A motor's steel can, 42 mm outside and 38 mm inside, is too thin for its magnets: each pole sends 0.18 mWb each way round over a length of 34 mm. Add a return path outside it, 100,000 a year, which slides on from the front and stays put without fastenings. The can's front corner is rounded for the first 2.5 mm, and air vents begin 42.9 mm from its face and must stay open. The magnets lie from 7.85 to 41.85 mm, their poles centred at the top and the bottom. The whole motor has to fit a 50 mm square, in dry indoor air.

The can's 2 mm wall would have to carry 0.18 mWb / (2 × 34 mm) = 2.6 T, well past saturation. Another 1.5 mm of steel brings this to 1.5 T before leakage, and the motor to 45 mm across.

I shear the ring from galvanised strip and wrap it on a multi-slide, with no weld. Its inside is drawn at 41.94 mm, a little under the can, and it is wrapped 4° tighter than it sits, so the open ring springs on and grips by itself. The 4° close the seam by 1.5 mm, so it is 2 mm wide on the can and 0.5 mm is left when the ring is free. With a seam of 0.6 mm the ends would meet after 1.6°, and most of the grip would be lost.

The seam goes over a pole. There the flux enters radially and parts to either side, so little of it has to cross the gap, even at 2 mm. Halfway between the poles, where all of it runs round the ring, the steel is whole.

At 37 mm long it fits between the can's rounded corner and the vents, and covers nearly all of the magnets.

The model, in FreeCAD:

```python
"""Flux ring. z = 0 is its rear end, 40 mm behind the can's face; z points to the front, and y up to the seam."""

import math

import FreeCAD as App
import Part
from FreeCAD import Vector

CAN_D = 42
RING_T = 1.5
RING_L = 37
RING_SEAM = 2  # on the can; the ring is wrapped 4 degrees tighter, which closes it by 1.5
RING_EDGE = 0.4
RING_GRIP = 0.06

r_in = (CAN_D - RING_GRIP) / 2
r_out = r_in + RING_T
x = RING_SEAM / 2
y_in = math.sqrt(r_in**2 - x**2)
y_out = math.sqrt(r_out**2 - x**2)

profile = Part.Wire([
    Part.Arc(Vector(-x, y_out, 0), Vector(0, -r_out, 0), Vector(x, y_out, 0)).toShape(),
    Part.LineSegment(Vector(x, y_out, 0), Vector(x, y_in, 0)).toShape(),
    Part.Arc(Vector(x, y_in, 0), Vector(0, -r_in, 0), Vector(-x, y_in, 0)).toShape(),
    Part.LineSegment(Vector(-x, y_in, 0), Vector(-x, y_out, 0)).toShape(),
])
ring = Part.Face(profile).extrude(Vector(0, 0, RING_L))
outside = max(ring.Faces, key=lambda f: f.Area)
ring = ring.makeFillet(RING_EDGE, outside.Edges)  # the roll of the shear

result = ring
Part.show(result)
```
